- The visible front frame of a laser cutting machine's nose, around a wide upward-opening door.
- Datum: the machine's centre line, and a level line on the face; heights run up the face, which leans back 9°.
- The nose's bent shell meets it at ±1,130 mm and at 554 mm high, with 30 mm corners. Below, skirts meet it down to -105 mm, with 70 mm corners; along the bottom they reach only 100 mm in from each side.
- Door: 2,158 mm wide, from 16 to 489 mm high, flush with the face. Three hinges sit along its top edge, at 0 and ±980 mm. It weighs about 14 kg.
- A grille lies behind the face, from -72 to 24 mm high, and shows below the door. Its fixing points are at ±340 and ±1,020 mm, 62 mm below the datum.
- People lean and reach here.
- 150 a year.

Everything around this frame is already placed, so what matters is that it stays flat and shows an even gap. It is cut as one flat blank, 2,260 x 696 mm, from 2 mm DC01. Four strips would waste less sheet, but put four welds in the most visible surface.

The opening leaves 3 mm round the door's top and sides and runs on down to -50 mm to show the grille. That leaves a frame 48 mm wide at the sides, 62 mm at the top where the hinges are welded, and 55 mm at the bottom. Such strips are limp alone; welding the outer edge to shell and skirts stiffens those at the top and sides. The bottom one's lower edge is free for 2,060 mm between the skirts; left flat, it would let a shoe that pushes its middle with 100 N twist it and the grille in by some 30 mm. A 40 mm flange, bent back along that edge to 5 mm from each skirt, cuts this to about 3 mm and makes the blank some 36 mm higher.

Four 4 mm holes take clinch studs for the grille, so no screw heads show. The sheet is brushed after cutting, which breaks its edges by 0.3 mm for the hands that reach through, and powder-coated once the nose is welded.

The part in build123d (millimetres):

```python
"""Nose face."""

import math
from build123d import *

X, Y, Z = Vector(1, 0, 0), Vector(0, 1, 0), Vector(0, 0, 1)
CUT = Mode.SUBTRACT
STUD_HOLE = 4
PANEL = 2
EDGE_BREAK = 0.3  # on the cut edges of sheets that a hand meets
HALF_WIDTH = 1130
SKIN_LOW = 184
SKIN_TOP = 731
SKIN_ROUND = 30
SKIRT_LOW = 80
SKIRT_ROUND = 70
FLANGE = (2050, 40)  # bent back along the lower edge, 5 clear of each skirt: length, depth
NOSE_Y, NOSE_LEAN = 24, 9  # the face at the skin's lower edge; degrees
DOOR_HALF, DOOR_V, DOOR_GAP = 1079, (16, 489), 3  # v is measured up the face
GRILLE_LOW = -50
BED = Location()
NOSE = Location((0, NOSE_Y, SKIN_LOW), (90 - NOSE_LEAN, 0, 0))  # x across, y up the face, z outward


def spaced(count, pitch, middle=0):
    return [middle + (i - (count - 1) / 2) * pitch for i in range(count)]


def about(middle, size):
    return middle - size / 2, middle + size / 2


def long(span):
    return span[1] - span[0]


def corners(u, v, r=0):
    return [(u[0], v[0], r), (u[1], v[0], r), (u[1], v[1], r), (u[0], v[1], r)]


def aim(at, way, x=None):
    """The place at a point whose z axis looks along way."""
    return Plane(Vector(at), x_dir=x, z_dir=way).location


def outline(points):
    """A closed sketch through (u, v) or (u, v, corner radius)."""
    with BuildSketch() as sketch:
        Polygon(*[p[:2] for p in points], align=None)
        for u, v, radius in (p for p in points if len(p) > 2 and p[2]):
            fillet(sketch.vertices().sort_by_distance((u, v, 0))[0], radius)
    return sketch.sketch


def folded(path, t):
    """Section of a bent sheet that lies to the left of path; a third number is a bend's outside radius."""
    at = [Vector(*p[:2]) for p in path]
    ways = [(b - a).normalized() for a, b in zip(at, at[1:])]
    near, far = [], []
    for p, here, before, after in zip(path, at, ways[:1] + ways, ways + ways[-1:]):
        turn = before.cross(after).Z
        outside = p[2] if len(p) > 2 else 2 * t
        radii = (0, 0) if abs(turn) < 1e-9 else (outside, outside - t) if turn > 0 else (outside - t, outside)
        other = here + Z.cross(before + after) * (t / (1 + before.dot(after)))
        near.append((here.X, here.Y, radii[0]))
        far.append((other.X, other.Y, radii[1]))
    return near + far[::-1]


def prism(axis, points, span, mode=Mode.ADD):
    """Extrudes an outline over a span of an axis; points are (y, z) for x, (x, z) for y and (x, y) for z."""
    plane, way = {"x": (Plane.YZ, X), "y": (Plane.XZ, Y), "z": (Plane.XY, Z)}[axis]
    extrude(Pos(way * min(span)) * (plane * outline(points)), amount=abs(long(span)), dir=way, mode=mode)


def break_edges(sheet):
    """Chamfers the cut edges on both faces of a sheet. Round holes, which screws, studs and buttons cover, stay square."""
    sides = {}
    for face in sheet.faces():
        for edge in face.edges():
            sides.setdefault(edge, []).append(face)
    skin, cut_edges = list(sheet.faces().filter_by(GeomType.PLANE).sort_by(SortBy.AREA)[-2:]), []
    for face in skin:
        for edge in face.edges():
            a, b = (side.normal_at(edge @ 0.5) for side in sides[edge])
            if a.dot(b) > 0.99:  # on round a bend
                skin += [side for side in sides[edge] if side not in skin]
            elif not edge.is_closed:
                cut_edges.append(edge)
    chamfer(cut_edges, EDGE_BREAK)


def on(places, local):
    return [place * each for place in places for each in local]


GRILLE_STUDS = [(x, GRILLE_LOW - 12) for x in spaced(4, 680)]
GRILLE_SEATS = [NOSE * aim((*at, -PANEL), -Z) for at in GRILLE_STUDS]


def up_the_face(z):
    return (z - SKIN_LOW) / math.cos(math.radians(NOSE_LEAN))


def stud_holes(studs, place=BED):
    with Locations(*on([place.inverse()], studs)):
        Cylinder(STUD_HOLE / 2, 4 * PANEL, mode=CUT)


low, top = up_the_face(SKIRT_LOW), up_the_face(SKIN_TOP)
with BuildPart() as face:
    prism("z", [(-HALF_WIDTH, low, SKIRT_ROUND), (HALF_WIDTH, low, SKIRT_ROUND), (HALF_WIDTH, top, SKIN_ROUND), (-HALF_WIDTH, top, SKIN_ROUND)], (-PANEL, 0))
    prism("z", corners(about(0, FLANGE[0] + 4), about(low, 6 * PANEL)), (-PANEL, 0), CUT)  # bend relief
    prism("x", folded([(low + 10 * PANEL, 0), (low, 0), (low, -FLANGE[1])], PANEL), about(0, FLANGE[0]))  # stiffens the strip under the grille
    prism("z", corners(about(0, 2 * (DOOR_HALF + DOOR_GAP)), (GRILLE_LOW, DOOR_V[1] + DOOR_GAP), 25), (-PANEL, 0), CUT)
    stud_holes(GRILLE_SEATS, NOSE)
    break_edges(face)

result = face.part
```
